Cover on the back of a 0.7 kg robot; it houses the battery and the charging socket. Datum: waist axis at the torso's foot; x to the robot's left, y back, z up.
- The torso's back lies at y = 24, curving away toward its sides at x = ±32 and its top at z = 71.
- Four torso bosses, 3.9 mm, end at y = 31, at x = ±24.4, z = 22 and 50.
- Cell: 40.5 x 40.5 x 16 mm, 72 g. It needs about 2 mm of soft packing on both faces and both ends.
- Charging board: 50 x 13.3 x 1 mm, its back at y = 38.5, with two screw holes at x = -18.5 and 12.5, z = 7.2. Its USB type C socket faces left at y = 35.9, z = 11.2, with its mouth at x = 26.3. Plug grips measure 12.35 x 6.5 mm. Two leads join the board to the torso, long enough to be plugged with the cover held 40 mm off.
- Antennas stand at x = ±25.7 as far as y = 34.
- Nothing beyond y = 52.
- Removable with a screwdriver for battery changes. Children lift the robot by it: 7 N.

The depth adds up from the torso outward: 24 + 2.2 packing + 16 cell + 2.2 packing + 1.6 wall = 46 mm. The cover is a PC-ABS moulding, 57 mm wide and 64 high, with 2° of draft and a 6 mm round at the back. Its rim follows the torso's curve, so no gap opens at the sides.

A shelf under the cell and four flat guides beside it, with 0.6 mm of room at their tips, form the tray. The charging board is screwed to two bosses below the shelf.

Four screw tubes end in collars over the torso's bosses, which locate the cover and share the 7 N lift. With those screws out, the cover comes 40 mm off the torso; unplugging the charging board's two leads to the torso then frees it.

On the left, a pocket of 13 x 7.2 mm lets the plug's grip sink in round the socket. A slide forms it. The same side has a shallow grooved outline, and the back a 0.3 mm deep rectangular recess.

CAD program (CadQuery, mm):

```python
"""Backpack. A shelf and four flat guides make the battery's tray."""

import math
import cadquery as cq

WALL = 1.6
RIB = 1.1
DRAFT = 0.6
GAP = 0.4
SEAT_PLAY = 0.1
PILOT_D = 1.6
CLEAR_D = 2.3
BOSS_D = 3.9
WELL_D = 4.3
WELL_TUBE = 6.4
BOARD_THICK = 1.0


def sin(angle):
    return math.sin(math.radians(angle))


def cos(angle):
    return math.cos(math.radians(angle))


def tan(angle):
    return math.tan(math.radians(angle))


# Rows (z, half width, rear, fullness) of a body that is the same left and right.
TORSO = [(GAP, 38.4, 23.5, 3.3), (4.8, 38.4, 23.5, 3.3), (7, 35, 23.7, 3.9), (10, 32.5, 24, 4.6), (18, 32.4, 24, 4.6), (36, 32.4, 24, 4.6),
         (50, 32.4, 24, 4.5), (58, 32.4, 23.3, 4.3), (64.5, 32.3, 22.5, 4.2), (68.6, 29, 20.5, 3.8), (70.7, 21.5, 17, 3.2), (71.4, 11, 10, 2.5)]
BACKPACK_WIDE, BACKPACK_HIGH, BACKPACK_RADIUS = 57.2, 64, 9
BACKPACK_Z = 0.8 + BACKPACK_HIGH / 2
BACKPACK_Y = (24.6, 46)
PACK_DOOR, SEAM = (33.4, 38.4, 20, 34, 2.2), 0.4
PORT_BOARD_SCREWS = [(-18.5, 7.2), (12.5, 7.2)]
PORT_BOARD_Y = 38.5
PORT_Z = 11.2
USB_Y = PORT_BOARD_Y - BOARD_THICK - 1.6
USB_POCKET = (7.2, 13)
USB_FLOOR = (25.6, 26.5)
PACK_SCREWS, PACK_BOSS_Y = [(24.4, 22), (-24.4, 22), (24.4, 50), (-24.4, 50)], 31
BATTERY_HALF = 20.25
SHELF_Z = 18.05
SHELF_Y = 30.4


def shell_body(start, end, draft, inset=0.0):
    """The backpack's outline drawn from start to end along y. It narrows by its draft on the way."""
    first, last = (
        cq.Sketch().rect(BACKPACK_WIDE - 2 * i, BACKPACK_HIGH - 2 * i).vertices().fillet(BACKPACK_RADIUS - i)
        for i in (inset, inset + abs(end - start) * tan(draft))
    )
    return (
        cq.Workplane("XZ", origin=(0, start, BACKPACK_Z))
        .placeSketch(first, last.moved(cq.Location((0, 0, start - end))))
        .loft(ruled=True)
    )


def posts(spots, d, start, end, draft):
    """Round posts along y, d across at their start, that narrow by their draft toward their end."""
    height = abs(end - start)
    cone = cq.Solid.makeCone(d / 2, d / 2 - height * tan(draft), height, cq.Vector(0, 0, 0), cq.Vector(0, 0, start - end))
    return cq.Workplane("XZ", origin=(0, start, 0)).pushPoints(spots).eachpoint(lambda loc: cone.moved(loc), True)


def rib(x, z, wide, high, root, tip):
    """A straight rib that has its given size at its tip."""
    grow = 2 * (root - tip) * tan(DRAFT)
    return (
        cq.Workplane("XZ", origin=(x, tip, z))
        .rect(wide, high)
        .workplane(offset=tip - root)
        .rect(wide + grow, high + grow)
        .loft(ruled=True)
    )


def side_opening(x, y, z, wide, high, radius):
    """A rounded opening from x outward, through the +x side."""
    return cq.Workplane("YZ", origin=(x, y, z)).rect(wide, high).extrude(60 - x).edges("|X").fillet(radius)


def spaced(points, count):
    """count points at even steps along a run of points, each a list whose first three numbers give its place."""
    run = [0]
    for a, b in zip(points, points[1:]):
        run.append(run[-1] + math.dist(a[:3], b[:3]))
    found = []
    for k in range(count):
        s = run[-1] * k / (count - 1)
        i = next((i for i, length in enumerate(run) if length > s), len(run) - 1)
        share = (s - run[i - 1]) / (run[i] - run[i - 1])
        found.append([a + (b - a) * share for a, b in zip(points[i - 1], points[i])])
    return found


def half_round(fullness, count):
    """Half of a unit outline from +x to -x; a fullness of 2 is a circle, 6 nearly a square."""
    rays = [(cos(a), sin(a)) for a in range(181)]
    return spaced([[x / (size := (abs(x) ** fullness + abs(y) ** fullness) ** (1 / fullness)), y / size, 0] for x, y in rays], count)


def skin(rows, inside=0.0, taper=1.0):
    """The rear half of a smooth solid along z, guided by rows (z, half width, rear, fullness), with its surface moved in by inside.
    It narrows by taper as its draft."""
    levels, steps, past = 26, 25, 0.6
    for _ in range(4):
        rows = [rows[0], *([a + (b - a) * t for a, b in zip(p, q)] for p, q in zip(rows, rows[1:]) for t in (0.25, 0.75)), rows[-1]]
    rings = []
    for z, half, rear, fullness in rows[:-1:2] + rows[-1:]:
        arc = half_round(round(fullness, 2), steps)
        rings.append([cq.Vector(half * u, (rear + past) * v - past, z) for u, v, _ in arc])
    low, high, meridians = rows[0][0] + inside, rows[-1][0] - inside, []
    for j in range(steps):
        before, after = max(j - 1, 0), min(j + 1, steps - 1)
        line = []
        for i, ring in enumerate(rings):
            along = rings[min(i + 1, len(rings) - 1)][j] - rings[max(i - 1, 0)][j]
            outward = (ring[after] - ring[before]).cross(along).normalized()
            line.append(list((ring[j] - outward * inside).toTuple()))
        first = max([0, *(i for i, p in enumerate(line) if p[2] <= low)])
        last = min([len(line) - 1, *(i for i, p in enumerate(line) if p[2] >= high)])
        line = line[first:last + 1]
        for end, near, level in ((0, 1, low), (-1, -2, high)):
            share = min((level - line[near][2]) / (line[end][2] - line[near][2]), 1)
            line[end] = [*(b + (a - b) * max(share, 0.01) for a, b in zip(line[end][:2], line[near][:2])), level]
        meridians.append(spaced(line, levels))
    middle, height, width = (rows[0][0] + rows[-1][0]) / 2, (rows[-1][0] - rows[0][0]) / 2 - inside, max(r[1] for r in rows)
    wires = []
    for ring in zip(*meridians):
        ring = [(x, -past if k in (0, steps - 1) else y, z) for k, (x, y, z) in enumerate(ring)]
        ring = [cq.Vector(x * (1 - y * tan(taper) / width), y, z - y * tan(taper) * ((z - middle) / height) ** 9) for x, y, z in ring]
        curve = cq.Edge.makeSpline(ring, parameters=[float(k) for k in range(steps)])
        wires.append(cq.Wire.assembleEdges([curve, cq.Edge.makeLine(ring[-1], ring[0])]))
    return cq.Workplane(obj=cq.Solid.makeLoft(wires))


(rim, back), guide = BACKPACK_Y, BATTERY_HALF + 0.6 + RIB / 2
body = shell_body(rim, back, 2).faces(">Y").edges().fillet(6)
lining = shell_body(rim, back - WALL / 2, 2, WALL / 2).faces(">Y").edges().fillet(6 - WALL / 2)
cavity = shell_body(rim, back - WALL, 2, WALL).faces(">Y").edges().fillet(6 - WALL)

pack = (
    body.union(shell_body(rim, 8, 1))
    .cut(cavity)
    .cut(shell_body(rim, 7, -DRAFT, WALL))
)

# Screw tubes, with rims on their tips that take the bosses they meet
pack = (
    pack.union(lining.intersect(posts(PACK_SCREWS, WELL_TUBE, PACK_BOSS_Y, back, -DRAFT)))
    .union(posts(PACK_SCREWS, WELL_TUBE, PACK_BOSS_Y, PACK_BOSS_Y - 1, DRAFT))
    .cut(posts(PACK_SCREWS, BOSS_D + SEAT_PLAY, PACK_BOSS_Y, PACK_BOSS_Y - 1, -8))
    .union(posts(PORT_BOARD_SCREWS, BOSS_D, PORT_BOARD_Y, back - 1, -DRAFT))
)

# The battery's shelf and guides
pack = pack.union(rib(0, SHELF_Z, 2 * guide, RIB, back - 1, SHELF_Y))
for x in (guide, -guide):
    for low, high in ((SHELF_Z, 28), (44, 57)):
        pack = pack.union(rib(x, (low + high) / 2, RIB, high - low, back - 1, PACK_BOSS_Y + 1))

# The wall behind the plug's pocket
usb_front = USB_Y - USB_POCKET[0] / 2 - RIB
usb_block = (
    cq.Workplane("XY", origin=(USB_FLOOR[0], usb_front, 0))
    .box(30 - USB_FLOOR[0], back - usb_front, PORT_Z + USB_POCKET[1] / 2 + 0.8, centered=False)
)
pack = pack.union(lining.intersect(usb_block))

pack = pack.cut(skin(TORSO, -0.1, DRAFT))

# Counterbores down to the heads' seat, the clearance holes from there to the end, and the board's pilots
seat = PACK_BOSS_Y + 1.4
pack = (
    pack.cut(posts(PACK_SCREWS, WELL_D, seat, back + 1, -DRAFT))
    .cut(cq.Workplane("XZ", origin=(0, seat, 0)).pushPoints(PACK_SCREWS).circle(CLEAR_D / 2).extrude(seat - PACK_BOSS_Y))
    .cut(posts(PORT_BOARD_SCREWS, PILOT_D + 5.8 * tan(DRAFT), PORT_BOARD_Y, PORT_BOARD_Y + 5.8, DRAFT))
)

# The window round the charging socket, the pocket for a plug's grip, and a shallow groove in the outline of a door, where nothing opens
y0, y1, z0, z1, door_radius = PACK_DOOR
side = BACKPACK_WIDE / 2 - (y1 - rim) * tan(2)
door_at = (side - 0.3, (y0 + y1) / 2, (z0 + z1) / 2)
groove = side_opening(*door_at, y1 - y0, z1 - z0, door_radius).cut(
    side_opening(*door_at, y1 - y0 - 2 * SEAM, z1 - z0 - 2 * SEAM, door_radius - SEAM)
)
pack = (
    pack.cut(side_opening(24, USB_Y, PORT_Z, 3.8, 9.6, 1.7))
    .cut(side_opening(USB_FLOOR[1], USB_Y, PORT_Z, *USB_POCKET, 1.5))
    .cut(groove)
)

recess = cq.Workplane("XZ", origin=(0, back, 20.5)).rect(32, 15).extrude(0.3).edges("|Y").fillet(1.5)
result = pack.cut(recess)
```
